Under a robot's steel deck, 860 mm square and 12 mm thick, two of these stiffeners run from front to back, one on each side of the robot's foot. Taken from the deck's centre line, each has to fit between the foot's nuts, which reach out to 129 mm, and the legs, which begin at 354 mm; the floor is 113 mm below the deck. A crash of the robot bends each one with up to 1.2 kN m at mid length. We build 600 a year, for indoor use.

Depth under the deck is what stiffens it, and a closed tube also resists twisting. I choose rectangular tube 60 mm high, 40 mm wide and 3 mm thick in S235, sawn to 800 mm and welded to the deck.

One tube has a second moment of about 25 cm⁴. The whole width of the deck has 86 × 1.2³ / 12 = 12 cm⁴, so each rib alone is twice as stiff as the plate. At 1.2 kN m the tube carries about 142 MPa, even without help from the deck, against a yield of 235 MPa.

The tube leaves 53 mm free above the floor. Its length ends 30 mm short of the deck's edges at front and back. The edges of the open ends are broken by 0.4 mm, because hands reach under the platform.

CAD program (FreeCAD, mm):

```python
"""Platform rib, drawn standing on one sawn end: z runs along its length from that end, y along its height, and x = y = 0 is the tube's middle."""

import FreeCAD as App
import Part
from FreeCAD import Vector

BREAK = 0.4  # comes off the cut edges that a hand meets
RIB_W = 40
RIB_H = 60
RIB_WALL = 3
RIB_L = 800


def rounded_bar(width, height, radius, length):
    bar = Part.makeBox(width, height, length, Vector(-width / 2, -height / 2, 0))
    corners = [e for e in bar.Edges if abs(e.CenterOfMass.z - length / 2) < 0.001]
    return bar.makeFillet(radius, corners)


def box_tube(width, height, wall, length):
    outside = rounded_bar(width, height, 2 * wall, length)
    inside = rounded_bar(width - 2 * wall, height - 2 * wall, wall, length)
    return outside.cut(inside)


rib = box_tube(RIB_W, RIB_H, RIB_WALL, RIB_L)
end_edges = [
    e for e in rib.Edges
    if abs(e.CenterOfMass.z) < 0.001 or abs(e.CenterOfMass.z - RIB_L) < 0.001
]
rib = rib.makeChamfer(BREAK, end_edges)

result = rib
Part.show(result)
```
